At each end of a pool cleaner's turbine shaft, one of these turns rotation into rocking: it must swing a pod 1.8° either way about a pivot 78.3 mm from the shaft's axis. The two pods rock opposite ways. Measured along the shaft from its middle, a bearing ends at 62.5 mm, and its housing reaches out to 65.5 mm round a 15 mm hole; the shaft is 8 mm thick up to 68 mm and then 6 mm, with a flat 2.4 mm from its centre from 70.5 mm on, which faces the same way at both ends; and a retaining clip sits at 84.05 mm. The pod's two rollers, 15.1 mm apart, run on the part from 72 to 83.5 mm. It turns at 300 rpm in gritty pool water without grease, takes up to 0.12 N·m at a stall, and 40,000 are needed a year.

Rocking 1.8° at 78.3 mm takes 2.5 mm of throw, so a stall in mid-swing puts 0.12 N·m / 2.5 mm = 48 N on a roller. Toward the ends of the swing the lever shrinks and a jammed pod is pressed harder: at 30° of shaft turn from the end, with 0.12 N·m / (2.5 mm × sin 30°) = 96 N. Acetal carries that and runs in water without grease, and at 40,000 a year it is moulded.

The track is 15 mm across where the rollers run, which leaves them about 0.15 mm of play. It is 17.7 mm long, from 66.3 mm to the clip, and has a draft of 0.6° to leave the tool. A narrower hub of 11.6 mm reaches back to 0.2 mm from the bearing, through the hole in its housing. The shaft's step at 68 mm and the clip hold the part endways.

The bore follows the shaft's step and ends in a D shape. The flat drives the part and fixes its angle, so it cannot be fitted at a wrong one. The throw runs parallel to the flat, square to the way it faces, so two like parts, one turned end for end, sit opposed on the shaft. On the heavy side a curved pocket, 14 mm deep, takes out the thick acetal that would otherwise sink and pull the track out of round.

The model, in CadQuery:

```python
"""Eccentric."""

import math
import cadquery as cq

THIN = 2.0
DRAFT = 0.7
PIN_DRAFT = 0.6
SHAFT_D = 8
SHAFT_END_D = 6
SHAFT_FLAT = 2.4
BEARING_W = 7
BEARING_Y = 55.5
THROW, CAM_D, CAM_FROM, CAM_TO = 2.5, 15, 66.3, 84
SHAFT_SHOULDER = 68
FLAT_FROM = 70.5


def outline(corners, z, inset=0.0):
    """A wire at height z through corners (x, y, radius), counterclockwise, drawn in by inset."""
    points = [cq.Vector(x, y) for x, y, _ in corners]
    turns = []
    for k, (_, _, radius) in enumerate(corners):
        come = (points[k] - points[k - 1]).normalized()
        go = (points[(k + 1) % len(points)] - points[k]).normalized()
        turn = math.atan2(come.cross(go).z, come.dot(go))
        tip = points[k] + cq.Vector(0, 0, 1).cross(come + go) * (inset / (1 + come.dot(go)))
        radius -= math.copysign(inset, turn)
        leg = radius * math.tan(abs(turn) / 2)
        middle = tip + (go - come).normalized() * (radius / math.cos(turn / 2) - radius)
        turns.append((tip - come * leg, middle, tip + go * leg))
    path = cq.Workplane("XY", origin=(0, 0, z)).moveTo(turns[-1][2].x, turns[-1][2].y)
    for start, middle, end in turns:
        path = path.lineTo(start.x, start.y).threePointArc((middle.x, middle.y), (end.x, end.y))
    return path.close().val()


def slope(height, draft=DRAFT):
    return abs(height) * math.tan(math.radians(draft))


def post(at, d, z0, z1, draft=DRAFT):
    """A round boss or core pin, d across at z0, narrowing toward z1."""
    height = abs(z1 - z0)
    return cq.Workplane(obj=cq.Solid.makeCone(
        d / 2, d / 2 - slope(height, draft), height,
        cq.Vector(at[0], at[1], z0), cq.Vector(0, 0, z1 - z0),
    ))


def make_eccentric():
    """Its throw lies along +x."""
    start = BEARING_Y + BEARING_W + 0.2
    cam = (
        post((THROW, 0), CAM_D + 0.2, CAM_FROM, CAM_TO, PIN_DRAFT)
        .faces(">Z").edges().fillet(0.8)
        .union(post((0, 0), 11.6, CAM_FROM, start))
    )

    wide, narrow = SHAFT_D / 2 + 0.08, SHAFT_END_D / 2 + 0.05
    bore = (
        cq.Workplane("XZ")
        .polyline([
            (0, start),
            (wide + 0.3, start),
            (wide, start + 0.5),
            (wide, SHAFT_SHOULDER),
            (narrow + 0.3, SHAFT_SHOULDER),
            (narrow, SHAFT_SHOULDER + 0.4),
            (narrow, FLAT_FROM + 0.3),
            (0, FLAT_FROM + 0.3),
        ])
        .close()
        .revolve(360, (0, 0, 0), (0, 1, 0))
    )

    flat = SHAFT_FLAT + 0.17
    flat_side = (
        cq.Workplane("YZ")
        .polyline([
            (-4, CAM_TO),
            (flat, CAM_TO),
            (flat - slope(CAM_TO - FLAT_FROM, PIN_DRAFT), FLAT_FROM),
            (-4, FLAT_FROM),
        ])
        .close()
        .extrude(4, both=True)
    )
    shaft_end = post((0, 0), SHAFT_END_D + 0.34, CAM_TO, FLAT_FROM, PIN_DRAFT).intersect(flat_side)

    corners = [(5.2, 0, 4), (2.2, -5.4, 0.7), (8.4, -3.2, 4), (8.4, 3.2, 4), (2.2, 5.4, 0.7)]
    floor = SHAFT_SHOULDER + THIN
    pocket = cq.Workplane(obj=cq.Solid.makeLoft(
        [outline(corners, floor, slope(CAM_TO - floor)), outline(corners, CAM_TO)], True
    ))

    return cam.cut(bore).cut(shaft_end).cut(pocket)


result = make_eccentric()
```
